A vehicle's drive wheel sits on a trailing arm. A pair of these parts holds the arm's pivot pin under a mounting plate. The datum is the pin's axis.

- Pin: 16 mm. It must pass both parts of a pair in line.
- Between the pair: 56 mm for the arm's hub, whose bush flanges, 28 mm in diameter, run against the inner faces.
- Mounting plate: underside 131 mm above the axis, 90 mm long in the travel direction. Its screw heads start 13.5 mm outside each inner face.
- The floor is 48 mm below the axis; keep 20 mm clear of it.
- Loads at the pin, on one part: 1.5 kN along travel, or 400 N sideways.
- Quantity: 600 a year.

This is a flat lug loaded both ways, so I cut it from S235 plate and weld it to the mounting plate.

Sideways load sets the thickness. 400 N at 131 mm is 52 N m, which in an 8 mm plate 76 mm wide gives about 65 MPa at the weld. At 5 mm it would be about 165 MPa, too much for a weld that is loaded back and forth. Along travel, 1.5 kN gives only 26 MPa there.

The outline tapers from 76 mm at the top to an eye of 20 mm radius. The eye backs the whole 28 mm bush flange and stays 28 mm off the floor. An 8 mm plate also leaves 5.5 mm to the screw heads.

Welding would pull two finished bores out of line, so the 16 mm hole is drilled and reamed through both parts afterwards.

The part in OpenSCAD (millimetres):

```openscad
// Hanger.

$fn = 192;

DECK = 195;
DECK_T = 8;
UNDER = DECK - DECK_T;
PIVOT_Z = 48;
PIVOT_D = 16;
HANGER_T = 8;
HANGER_PLATE = [90, 120, 8];
HANGER_TOP = UNDER - HANGER_PLATE[2];

eye = 20;
top = 38;
reach = HANGER_TOP - PIVOT_Z;

module hanger() {
    linear_extrude(HANGER_T, center = true)
        difference() {
            union() {
                polygon([[-eye, 0], [eye, 0], [top, reach], [-top, reach]]);
                circle(eye);
            }
            circle(PIVOT_D / 2);
        }
}

hanger();
```
